Three upright legs stand under the centre beam of a bed, 60,000 a year in all. Heights are from the floor. A 2.5 mm pressed steel seat, which holds the beam, is welded on top of each leg; its underside is at 243.5 mm. An M8 weld nut hangs from the middle of the seat, 14 mm across flats and 6.5 mm high, and the bolt through it reaches down to 221 mm. At the bottom, a plastic end plug with a 4 mm thick head protects the floor, and its skirt goes 13 mm up inside. The worst leg carries about 1,400 N straight down. Seats are 31 mm wide, and the leg shouldn't stick out beyond them. Dry room, vacuum cleaner knocks.

A hollow leg suits this, since the nut and the bolt's end need somewhere to go. I use 25 x 25 x 1.5 mm square tube in S235. Its 22 mm bore clears the nut, which is about 16 mm across its corners, and its outside stays within the 31 mm seat.

Strength isn't the issue: 1,400 N on 135 mm² is about 10 MPa. The section is set by the nut and by a steady, weldable end.

The length is 243.5 less the plug's 4 mm: 239.5 mm, cut square at both ends. There are no holes. The bolt ends well above the plug's skirt. After sawing, the leg is welded to its seat and powder coated, and the plug goes in last.

CAD program (CadQuery, mm):

```python
"""Centre leg, drawn lying down: x is the height from the floor."""

import cadquery as cq

DECK = 287  # top of slats and cross bar
HOLE = 9
TUBE, TUBE_R = 25, 3
WALL = 1.5
SHEET = 2.5
PLUG_HEAD = 4
SLAT_T = 14
STRIP_T = 2
BEAM_TOP = DECK - SLAT_T - STRIP_T
CENTRE_LEG_TOP = BEAM_TOP - TUBE - SHEET


def tube(width, height, start, end, holes=(), cross_holes=(), wall=WALL):
    """Runs along x; holes go along z, cross holes along y, through both walls."""
    length = end - start
    part = (
        cq.Workplane("YZ", origin=(start, 0, 0))
        .rect(width, height)
        .extrude(length)
        .edges("|X")
        .fillet(TUBE_R)
    )
    bore = (
        cq.Workplane("YZ", origin=(start, 0, 0))
        .rect(width - 2 * wall, height - 2 * wall)
        .extrude(length)
        .edges("|X")
        .fillet(TUBE_R - wall)
    )
    part = part.cut(bore)
    if holes:
        part = part.cut(
            cq.Workplane("XY").pushPoints([(x, 0) for x in holes]).circle(HOLE / 2).extrude(height, both=True)
        )
    if cross_holes:
        part = part.cut(
            cq.Workplane("XZ").pushPoints([(x, 0) for x in cross_holes]).circle(HOLE / 2).extrude(width, both=True)
        )
    return part


CENTRE_LEG = TUBE, TUBE, PLUG_HEAD, CENTRE_LEG_TOP

result = tube(*CENTRE_LEG)
```
